A robot weighing about 290 g pulls a curtain by pressing one wheel up against the underside of the track. Design the wheel's gripping surface.

- Core, from the wheel's middle plane: an acetal tube 23.5 mm long, 13.8 mm across at the middle and tapering 0.6° a side toward its ends. It has six lengthwise splines 1.8 mm wide and 0.6 mm high, and a collar 15.8 mm across and 1.6 mm wide at the middle.
- Rolling diameter 20 mm, which the gear ratio is based on.
- Room round the wheel: 21.4 mm across, 24.9 mm wide.
- Track: smooth metal or plastic, possibly with a 10 mm slot along the middle.
- Pressed on with up to 45 N. It must transmit 20.5 N at about 100 mm/s, and a friction of 0.6 is counted on.
- It mustn't mark the track or creep on the core.
- 100,000 wheels a year.

Grip decides the material: TPU of 65 Shore A is soft enough to aim for a friction of 0.6, and it wears well. The friction still has to be measured on real tracks.

TPU doesn't stick to acetal, so I mould it straight over the core. It flows round the splines, which take the torque, and round the collar, which stops it moving sideways. No glue or fitting is needed.

The tyre uses the core's full 23.5 mm. Over a 10 mm slot that leaves about 6.4 mm of tread on each side, and 0.7 mm to each wall of the room. It is about 3.1 mm thick, and 2.1 mm over the collar.

The tread is a plain cylinder with edges rounded by 0.3 mm. The mould is parted at one edge and gated on an end face, which keeps the running surface free of marks.

The model, in build123d:

```python
"""Tyre."""

import functools
import math
from build123d import *

FINE = 0.6
WHEEL_D = 20
WHEEL_W = 23.5
HUB_D = 13.8
SPLINES = 6
SPLINE_W = 1.8
SPLINE_H = 0.6
COLLAR_D = 15.8
COLLAR_W = 1.6
TYRE_EDGE = 0.3


def across(axis, level):
    return {"x": Plane.YZ.offset(level), "y": Plane.XZ.offset(-level), "z": Plane.XY.offset(level)}[axis]


def draw(sketch, axis, start, end, draft=0, mode=Mode.ADD):
    """Extrudes a sketch that lies at start to end; it narrows on the way by the draft."""
    way = Vector(*(float(axis == name) for name in "xyz")) * math.copysign(1, end - start)
    return extrude(sketch, amount=abs(end - start), dir=way, taper=draft, mode=mode)


def post(axis, start, end, spots, d, draft=FINE, mode=Mode.ADD):
    """Round bosses."""
    with BuildSketch(across(axis, start)) as rounds:
        with Locations(*spots):
            Circle(d / 2)
    return draw(rounds.sketch, axis, start, end, draft, mode)


def splined(level, d):
    with BuildSketch(across("z", level)) as outline:
        Circle(d / 2)
        with PolarLocations(d / 2, SPLINES):
            Rectangle(2 * SPLINE_H, SPLINE_W)
    return outline.sketch


@functools.cache
def hub_body():
    """The hub as a solid, about the middle of the wheel; its splines carry the torque, and its collar holds the tyre along the axle."""
    with BuildPart() as body:
        for way in (-1, 1):
            draw(splined(0, HUB_D), "z", 0, way * WHEEL_W / 2, FINE)
            post("z", 0, way * COLLAR_W / 2, [(0, 0)], COLLAR_D, 0)
    return body.part


with BuildPart() as tyre:
    Cylinder(WHEEL_D / 2, WHEEL_W)
    fillet(tyre.edges().filter_by(GeomType.CIRCLE), TYRE_EDGE)
    add(hub_body(), mode=Mode.SUBTRACT)  # moulded over the hub

result = tyre.part
```
